The bed of a sheet folding machine is a horizontal steel plate, 6 mm thick, on a vertical web 8 mm thick. Folding presses down on the bed's front edge, ahead of the web, so the plate tries to nod forward and lift at the rear. A brace is wanted behind the web at two places, 470 mm either side of the middle.

- Datum: the inner corner between the web's rear face and the plate's underside, a right angle.
- The plate runs 145 mm back from it; the web runs 170 mm down.
- Worst load: 26 kN in all, 38 mm ahead of the web's middle, so about 500 N m for each brace if the side plates give no help.
- Both neighbours are weldable mild steel, in a dry workshop.
- Quantity: 600 a year.

A diagonal tie across the corner is the shortest way to hold the plate down to the web. I set it at 45 degrees with a centre length of 140 mm, so it meets each face 99 mm from the corner, inside both plates.

Its line then passes 70 mm from the corner, and 500 N m becomes a pull of about 7 kN. Flat bar of 40 × 8 mm has 320 mm² and sees 22 MPa, so S235 is ample. The 40 mm width lies along the bed, which gives each end a 40 mm weld on both sides.

Both ends are sawn at 45 degrees, leaning opposite ways, so that each sits flat on its face. There are no holes and no bends: the piece is sawn from stock bar, welded in and painted with the stand.

The model, in CadQuery:

```python
"""Bed strut. The origin is the middle of the end on the web, 99 mm below the datum corner; x runs up the strut to the plate, y along the bed, z toward the corner."""

from math import radians, tan
import cadquery as cq

STRUT_W = 40
STRUT_T = 8
BED_STRUT_L = 140
BED_STRUT_LEAN = 45
length = BED_STRUT_L
width = STRUT_W
thickness = STRUT_T
start = BED_STRUT_LEAN
end = -BED_STRUT_LEAN

a, b = (thickness / 2 * tan(radians(lean)) for lean in (start, end))
bar = (
    cq.Workplane("XZ")
    .polyline([
        (-a, -thickness / 2),
        (length - b, -thickness / 2),
        (length + b, thickness / 2),
        (a, thickness / 2),
    ])
    .close()
    .extrude(width / 2, both=True)
)

result = bar
```
